A dark trim panel fills an opening in each flank of a pool robot, between the wheel arches.

Datum: x along the body from its middle, y outward, z up.
- Opening: lower edge at z 110 between x ±59; arcs of radius 81 about (±121.5, 58.5) up to z 138; top edge at z 169.5 in the middle, falling to 149 at x ±106.
- Flank surface: at mid-length y 109.6 at z 173.5, and 0.255 further out per mm down. With u = (x/143)², its top line drops by 47u - 17u² and moves in by 7.5u².
- The cover's ledge lies 4.1 under that surface.
- Fixing points in the cover: sockets 6.4 wide with floors at y 102, at z 145 and x -62, 0 and 62, reached from inside.
- Nothing stands proud of the flank, and no fixing shows.
- Sun and chlorinated water; no working load.
- 120,000 a year.

The panel is all appearance and dries in the sun, so I mould it in ASA, which holds its colour. It follows the flank as a parallel sheet 2.2 mm thick. Its face lies 1.8 mm under the surrounding surface and its back 0.1 mm off the ledge, so it cannot stand proud. The edge keeps 0.3 mm from the opening all round.

Along both wheel arches a bevelled band rises to 0.5 mm under the flank. It picks up the line of the arch and thickens the curved edges.

Three 6 mm bosses reach in to the sockets at y 102 and take screws from inside. Their holes are blind and end 1.5 mm behind the visible face, on a slant parallel to it, so their core pins are keyed against turning. The middle hole is 11.5 mm deep, and the outer two, where the flank has already drawn in, are 9.1 mm. At 8.4 mm the middle one would leave 4.6 mm of plastic, twice the sheet's thickness. The face would sink there and show the fixing, which the brief forbids.

The bosses' walls are about 2 mm thick at the root, or 2.1 mm measured along the leaning sheet. On a plain back, with the holes ending level with it, the largest ball that fits into such a root is (1.05² + 2.2²) / 2.2 = 2.7 mm across, a fifth more than the sheet, and could still sink. So a groove 1.5 mm wide and 0.7 mm deep runs round each root in the sheet's back. With 1.5 mm left at groove and hole alike, the ball is (1.05² + 1.5²) / 1.5 = 2.2 mm across. The root is then no thicker than the sheet, and the face has no cause to sink there.

The model, in build123d:

```python
"""Side window."""

import math
from functools import cache
from build123d import *

LEAST_DRAFT = 0.6  # on walls that screw heads bear on, and in bores
GAP = 0.3  # between neighbouring covers
SMALL, MEDIUM, LARGE = 2.9, 3.5, 4.2  # thread-forming screws
PILOT = {SMALL: 2.3, MEDIUM: 2.8, LARGE: 3.4}
BOSS = {SMALL: 6, MEDIUM: 7, LARGE: 8.4}
SKIN_REF, SKIN_END = 143, 170
SKIN_LINES = [
    (0, 206, 0, 19.5, 0),  # crown
    (52.5, 201.5, -6, 23.5, 0),  # roof crease
    (70, 199.6, 1, 32, -5),
    (86, 196.5, 5, 38, -10),  # roof edge
    (88, 192.3, 5.5, 43, -14),  # cove
    (93.5, 190.3, 7.5, 47, -17),
    (103.5, 183, 7.5, 47, -17),  # shoulder
    (109.6, 173.5, 7.5, 47, -17),  # top of the flank
]
FLANK_LEAN = 0.255
SKIRT = [(128.5, 83), (135, 78), (135.6, 67), (137, 65), (137.6, 40)]  # grip ledge and skirt, under the window
WAIST_Z = 107
ARCH_X = 121.5
ARCH_Z = 58.5
WINDOW_Z, WINDOW_LOW, WINDOW_X, WINDOW_R, WINDOW_SUNK = 169.5, 110, 106, 81, 4.1
WINDOW_SCREWS, WINDOW_BOSS_Y = [(-62, 145), (0, 145), (62, 145)], 102


def across(x=0, y=0, z=0):
    """A plane that looks along +x, with y to the right and z up."""
    return Plane((x, y, z), x_dir=(0, 1, 0), z_dir=(1, 0, 0))


def side(x=0, y=0, z=0):
    """A plane that looks along -y, with x to the right and z up."""
    return Plane((x, y, z), x_dir=(1, 0, 0), z_dir=(0, -1, 0))


def polar(r, degrees):
    return r * math.cos(math.radians(degrees)), r * math.sin(math.radians(degrees))


def slope(degrees):
    return math.tan(math.radians(degrees))


def figure(steps, on=Plane.XZ):
    """A closed sketch. A point draws a line, a list of two points an arc through them, a longer list a spline."""
    at = lambda p: on.from_local_coords((*p, 0))
    first = here = at(steps[0])
    edges = []
    for step in steps[1:]:
        points = [here, *map(at, step)] if isinstance(step, list) else [here, at(step)]
        edges.append(Edge.make_line(*points) if len(points) == 2 else Edge.make_three_point_arc(*points) if len(points) == 3 else Edge.make_spline(points))
        here = points[-1]
    if (here - first).length > 1e-6:
        edges.append(Edge.make_line(here, first))
    return Face(Wire(edges))


def moved_in(points, by):
    """The parallel of an open line, on its right-hand side."""
    ways = [(Vector(*b) - Vector(*a)).normalized() for a, b in zip(points, points[1:])]
    out = []
    for point, a, b in zip(points, ways[:1] + ways, ways + ways[-1:]):
        mitre = (a + b) / (1 + a.dot(b))
        out.append((point[0] + by * mitre.Y, point[1] - by * mitre.X))
    return out


def flipped(points):
    """The other half of a symmetric line, running on from it."""
    return [(-u, v) for u, v in reversed(points)]


def blend(*faces, ruled=True):
    return Solid.make_loft([f.outer_wire() for f in faces], ruled)


def post(on, d, h, draft=0.0):
    """A round post that stands on a plane, or hangs under it if h is negative; a negative draft widens it away from the plane."""
    on = on if h > 0 else on.reverse()
    return Solid.make_cone(d / 2, d / 2 - abs(h) * slope(draft), abs(h), on) if draft else Solid.make_cylinder(d / 2, abs(h), on)


def boss(tip, screw, length):
    """A screw boss from its tip to its root."""
    return post(tip, BOSS[screw], length, -LEAST_DRAFT)


def pilot(mouth, screw, depth):
    """The cored hole of a thread-forming screw, with its lead-in."""
    r, on = PILOT[screw] / 2 + 0.05, mouth if depth > 0 else mouth.reverse()
    return on * Solid.revolve(figure([(0, 0), (r + 0.35, 0), (r, 0.4), (r - abs(depth) * slope(LEAST_DRAFT), abs(depth)), (0, abs(depth))]), 360, Axis.Z)


CUT, KEEP = Mode.SUBTRACT, Mode.INTERSECT


def skin_line(line, x):
    y, z, narrows, square, fourth = line
    u = (x / SKIN_REF) ** 2
    return y - narrows * u * u, z - square * u - fourth * u * u


def shoulder_drop(x):
    return SKIN_LINES[-1][1] - skin_line(SKIN_LINES[-1], x)[1]


def flank_y(x, z):
    y, top = skin_line(SKIN_LINES[-1], x)
    return y + FLANK_LEAN * (top - z)


def skin_section(x, inset):
    waist = flank_y(x, WAIST_Z)
    tuck = waist - flank_y(0, WAIST_Z)
    half = [skin_line(line, x) for line in SKIN_LINES] + [(waist, WAIST_Z)] + [(y + tuck * min(1, (x / SKIN_REF) ** 2 + 0.3), z) for y, z in SKIRT]
    p = moved_in(flipped(half[1:2]) + half, inset)[1:]
    p[-1] = (p[-1][0], SKIRT[-1][1] - inset)
    q = [(-y, z) for y, z in p]
    return figure([q[1], [p[0], p[1]], p[2:4], p[4:6], p[6:8], *p[8:], *q[:6:-1], [q[6], q[5]], [q[4], q[3]], [q[2], q[1]]], across(x))


@cache
def hull(inset):
    return blend(*(skin_section(SKIN_END * k / 5, inset) for k in range(-5, 6)), ruled=False)


def window_outline(grow, y):
    r, low = WINDOW_R - grow, WINDOW_LOW - grow
    top = [(x, WINDOW_Z + grow - shoulder_drop(x)) for x in ((WINDOW_X + grow) * k / 4 for k in range(4, -5, -1))]
    first, last = 100 - grow * 0.7, 180 - math.degrees(math.asin((low - ARCH_Z) / r))
    a, b, c = [(ARCH_X + u, ARCH_Z + v) for u, v in (polar(r, first), polar(r, (first + last) / 2), polar(r, last))]
    return figure([c, [b, a], top[0], top[1:], (-a[0], a[1]), flipped([c, b])], side(y=y))


def window_room(grow):
    """A prism through the flank on the window's outline, drafted outward."""
    return blend(window_outline(grow - 0.3, 92), window_outline(grow + 0.3, 140))


with BuildPart() as proud:  # the bevelled bands that follow the wheel arches
    add([post(side(x, 105, ARCH_Z), 2 * WINDOW_R + 36, -25, 35) for x in (-ARCH_X, ARCH_X)])
    add(hull(0.5), mode=KEEP)
with BuildPart() as bosses:
    add([boss(side(x, WINDOW_BOSS_Y, z), SMALL, -20) for x, z in WINDOW_SCREWS])
    add(hull(WINDOW_SUNK - 1), mode=KEEP)
    add([pilot(side(x, WINDOW_BOSS_Y, z), SMALL, -20) for x, z in WINDOW_SCREWS], mode=CUT)
with BuildPart() as relief:  # sunk 0.7 into the sheet's back: a groove round each boss, and the end of its hole
    add([post(side(x, WINDOW_BOSS_Y, z), BOSS[SMALL] + 3.4, -20, LEAST_DRAFT) for x, z in WINDOW_SCREWS])
    add(hull(WINDOW_SUNK - 0.8), mode=KEEP)
with BuildPart() as window:
    add(hull(WINDOW_SUNK - 2.3))
    add(proud.part)
    add(window_room(-GAP), mode=KEEP)
    add(hull(WINDOW_SUNK - 0.1), mode=CUT)
    add(relief.part, mode=CUT)
    add(bosses.part)

result = window.part
```
